For a 17-bit encoder: the piece that carries the glass code disc on the motor shaft's rear end. 20,000 a year.

Datum: the rear bearing's inner ring, 18.4 mm across, on which the part stands.

- Shaft stub 7.995 mm, ending at 4.8 mm, with an M3 thread in its end.
- Glass disc 40 x 16 x 1 mm, underside at 6.7 mm. It is nudged until its tracks run true within 0.003 mm on the turning shaft, then bonded with elastic glue. No glue may enter its bore.
- Ring magnet 12 x 6 x 2 mm, on the axis, foot at 6.7 mm, bonded.
- A fixed ring of 17 mm bore surrounds the part from 2 to 3.5 mm; a board lies at 10.1 mm.
- 4500 rpm; 20 to 90 °C, without straining the glass.

Disc seat and shaft bore must run true to each other, so both are turned in one chucking, from 6061-T6 bar. The magnet's cup follows in a second.

The bore is 8 mm and stops at 5.1 mm, 0.3 mm beyond the stub's end. The central screw therefore pulls the hub down on the bearing ring and not on the stub. Its head sits inside the ring magnet.

The disc rests on a land 18 mm across. The boss in its bore is 15.6 mm, so there is 0.2 mm all round to nudge it. Heating by 70 K makes the boss only 0.025 mm larger, and it never touches the glass. Outside the land, out to 21 mm, lies a bed 0.15 mm deep for the glue. This keeps the glue away from the bore and gives it thickness to yield as the aluminium grows.

The model, in CadQuery:

```python
"""Encoder hub."""

import cadquery as cq

M3_CLEAR = 3.4
REAR_BEARING = (12, 32, 10)
REAR_BEARING_Z = 64.5
HUB_Z = REAR_BEARING_Z + REAR_BEARING[2]
HUB_D, HUB_BORE, HUB_FLOOR_T, HUB_FLANGE_D, HUB_FLANGE_T = 15, 8, 1.6, 21, 1.2
DISC_BORE = 16
DISC_Z = 81.2
DISC_PLAY, DISC_LAND_D, GLUE_BED = 0.4, 18, 0.15  # the disc rests on a land; round it, a bed of elastic glue takes up the hub's growth under the glass
TURN_MAGNET = (12, 6, 2)

HUB_SEAT = DISC_Z - HUB_Z  # the hub's z = 0 bears on the rear bearing's inner ring
HUB_TOP, HUB_BOSS_D, HUB_CUP_D = HUB_SEAT + TURN_MAGNET[2], DISC_BORE - DISC_PLAY, TURN_MAGNET[0] + 0.1  # the boss leaves the disc room to be centred, and itself room to grow when hot

bore, under, bed = HUB_BORE / 2, HUB_SEAT - HUB_FLANGE_T, HUB_SEAT - GLUE_BED
hub = (
    cq.Workplane("XZ")
    .polyline([
        (bore + 0.3, 0), (HUB_D / 2, 0), (HUB_D / 2, under), (HUB_FLANGE_D / 2, under), (HUB_FLANGE_D / 2, bed),
        (DISC_LAND_D / 2, bed), (DISC_LAND_D / 2, HUB_SEAT), (HUB_BOSS_D / 2, HUB_SEAT),
        (HUB_BOSS_D / 2, HUB_TOP - 0.3), (HUB_BOSS_D / 2 - 0.3, HUB_TOP), (HUB_CUP_D / 2, HUB_TOP), (HUB_CUP_D / 2, HUB_SEAT), (M3_CLEAR / 2, HUB_SEAT),
        (M3_CLEAR / 2, HUB_SEAT - HUB_FLOOR_T), (bore, HUB_SEAT - HUB_FLOOR_T), (bore, 0.3)])
    .close()
    .revolve(360, (0, 0, 0), (0, 1, 0))
)

result = hub
```
